This upright carries the right-hand end of a gantry beam. It stands on a base plate, 340 × 800 mm, whose top is 50 mm above the floor, and ends under a 290 × 300 mm head plate whose underside is at 2,080 mm. Bracing boxes 230 mm wide are welded to its front and rear. It carries 5.1 kN downward. When the carriage hits its end buffer, 4 kN acts along the beam, 2,287 mm above the floor. The beam's end should then move by no more than about 1 mm. Sixty are made a year, for indoor use.

Stiffness along the beam decides the section, since the bracing helps mostly front to rear. I take S235 hollow section, 250 × 200 × 10 mm, with the 250 mm side along the beam. Sawn square to 2,030 mm, it fills the height between the two plates.

Its second moment is 75.3 × 10⁶ mm⁴. The 4 kN acts 2,237 mm above the base, so the stress at the foot is 8.95 × 10⁶ N mm / 602,000 mm³ = 15 MPa. Even if this column takes the whole blow alone, its top moves about 0.8 mm and tilts by 0.00063 rad. The beam's end, taken at the buffer 207 mm higher, then moves 0.94 mm, just within the limit.

The 250 mm faces are flat over 220 mm, between corners of 15 mm radius. The sides of the 230 mm bracing boxes therefore stand 5 mm over the corners, where a gap of up to 0.9 mm opens; their fillet welds bridge it. On a tube delivered with rounder corners the gap is wider, and is filled with a groove weld. The tube itself has no holes: all bolts go through the plates welded to its ends, and the weldment is painted as one.

CAD program (CadQuery, mm):

```python
"""Column tube. z = 0 is its lower end, on the base plate, 50 mm above the floor; x runs along the beam."""

import cadquery as cq

FLANGE = (290, 300, 20)
COLUMN = (250, 200, 10)
FOOT_Z, FOOT_T = 25, 25  # the gap under the feet is grouted once they are level
POST_Z = FOOT_Z + FOOT_T
CAB_TOP = 2100


def rounded_bar(w, h, length, radius):
    return (
        cq.Workplane("XY")
        .rect(w, h)
        .extrude(length)
        .edges("|Z")
        .fillet(radius)
    )


def length_of_tube(length, size):
    w, h, wall = size
    outside = rounded_bar(w, h, length, 1.5 * wall)
    inside = rounded_bar(w - 2 * wall, h - 2 * wall, length, 0.5 * wall)
    return outside.cut(inside)


result = length_of_tube(CAB_TOP - FLANGE[2] - POST_Z, COLUMN)
```
